This catch keeps a switch's cover shut while the contacts are closed. It hangs under the cover on a release stem. From the stem's axis, x runs to the cover's middle, y away from the hinge, and depth down from the plate above.
- Stem: 10 mm, with flats 7 mm apart, parallel to x. A screwdriver turns it 16° clockwise, seen from outside, to release.
- When ON, a horn on the contact crank fills x -2 to 1 and depth 12.5 to 20.5 mm, and is open underneath from y 25.9 to 33.9. The crank's pivot is at y = 28.9; a pull on the horn beyond that presses it toward ON.
- A 4 mm stop pin stands at (15.8, -2.2). A return spring pulls 8 N along y on a stud with a 3 mm spigot at (27, -3).
- The box wall is at x = -14.5.
- 40 N at the cover's edge puts 49 N on the catch.
- The cover must also shut with the switch ON.
- Make 1,500 a year.

The horn sits about 20 mm below the plate, so the catch needs a flat part on the stem and a leg reaching down. Both come from one 3 mm S355 blank, laser-cut and bent, then zinc-plated after the spring's stud is welded in.

A notch in the leg forms a toe 0.6 mm under the horn. The toe spans y 28.9 to 31.9, on the far side of the crank's pivot, so a tug on the cover only presses the switch on. It reaches 3 mm past the horn. Turned 16°, its tip clears the horn by about 2 mm.

A 45° ramp under the toe lets the horn push the catch aside when the cover is shut with the switch ON.

The leg is 20 mm wide where it leaves the plate: 49 N x 16.4 mm / 30 mm³ is 27 MPa.

The stem's hole has matching flats with 0.2 mm of play. A curved slot round the stop pin limits the swing. The plate reaches only 10 mm toward the wall, so it clears it throughout.

CAD program (FreeCAD, mm):

```python
"""Cover catch.

The origin is on the stem's axis, at the underside of the flat part, 3.3 mm below the plate above; z points up.
"""

from math import cos, radians, sin

import FreeCAD as App
import Part
from FreeCAD import Vector

BOX_H = 168
SHEET, MID, THICK = 1.5, 2, 3
PLAY = 0.3
FLOOR = 60  # height of the box's underside
TOP = FLOOR + BOX_H
DRIVER_Z = TOP - SHEET - MID
HEAD_Y, CRANK_Z = 229.5, FLOOR + 117
SWING = 14.5
ROD_R = 20
HORN_R = 27
CRANK_Y = HEAD_Y + ROD_R * cos(radians(SWING))
POST_D = 10
TAIL_L = 32
TAIL_STOP = 16
TAIL_EYE = (27, -3)
PIN_D = 4
SPIGOT_D = 3
RELEASE = (-74, 220)
RELEASE_FLATS = 7
CATCH_SWING = 16
CATCH_W = 28
UNDER = DRIVER_Z - PLAY  # upper face of the catch


def bent(x, y0, y1, z1, t):
    """Section of a bent strip at x: along y from y0, then down to z1, with the leg's inner face at y1."""
    yc, zc = y1 - t, -t  # centre of the bend
    c = cos(radians(45))
    points = [
        Vector(x, yc, 0),
        Vector(x, y0, 0),
        Vector(x, y0, t),
        Vector(x, yc, t),
    ]
    ends = [
        Vector(x, y1 + t, zc),
        Vector(x, y1 + t, z1),
        Vector(x, y1, z1),
        Vector(x, y1, zc),
    ]
    outer = Part.Arc(points[-1], Vector(x, yc + 2 * t * c, zc + 2 * t * c), ends[0])
    inner = Part.Arc(ends[-1], Vector(x, yc + t * c, zc + t * c), points[0])
    edges = Part.makePolygon(points).Edges + [outer.toShape()]
    edges += Part.makePolygon(ends).Edges + [inner.toShape()]
    return Part.Face(Part.Wire(edges))


def tail_holes(swing):
    """The stop slot and the hole for the spring's pin."""
    a = radians(swing / 2 - 0.5)
    r = (PIN_D + PLAY) / 2

    def at(radius, angle):
        return Vector(radius * cos(angle), radius * sin(angle), 0)

    tip = at(TAIL_STOP, a) + Vector(-r * sin(a), r * cos(a), 0)
    low_tip = Vector(tip.x, -tip.y, 0)
    far, near = TAIL_STOP + r, TAIL_STOP - r
    slot = Part.Wire([
        Part.Arc(at(far, -a), at(far, 0), at(far, a)).toShape(),
        Part.Arc(at(far, a), tip, at(near, a)).toShape(),
        Part.Arc(at(near, a), at(near, 0), at(near, -a)).toShape(),
        Part.Arc(at(near, -a), low_tip, at(far, -a)).toShape(),
    ])
    return [
        Part.Face(slot).extrude(Vector(0, 0, THICK)),
        Part.makeCylinder((SPIGOT_D + 0.1) / 2, THICK, Vector(*TAIL_EYE, 0)),
    ]


CATCH_AT = Vector(*RELEASE, UNDER - THICK)

leg, toe = CRANK_Y - RELEASE[1], CRANK_Z + HORN_R - 0.6 - CATCH_AT.z

strip = bent(-5, CATCH_W / 2 - 4, leg, toe - 10, THICK).extrude(Vector(20, 0, 0))

window = Part.makeBox(13, THICK, 11, Vector(-10, leg, toe))
window = window.makeFillet(1, [e for e in window.Edges if e.BoundBox.YLength > THICK / 2])
# a ramp, to shut the cover with the switch on
ramp = Part.Face(Part.makePolygon([
    Vector(-5, leg, toe - 2),
    Vector(-5, leg, toe - 10),
    Vector(3, leg, toe - 10),
    Vector(-5, leg, toe - 2),
])).extrude(Vector(0, THICK, 0))
strip = strip.cut(window).cut(ramp)

plate = Part.makeBox(10 + TAIL_L, CATCH_W, THICK, Vector(-10, -CATCH_W / 2, 0))
plate = plate.makeFillet(4, [e for e in plate.Edges if e.BoundBox.ZLength > THICK / 2])
flats = RELEASE_FLATS + 0.2
post = Part.makeCylinder((POST_D + 0.2) / 2, THICK).common(
    Part.makeBox(2 * POST_D, flats, THICK, Vector(-POST_D, -flats / 2, 0))
)
for hole in [post] + tail_holes(CATCH_SWING):
    plate = plate.cut(hole)

result = strip.fuse(plate).removeSplitter()
Part.show(result)
```
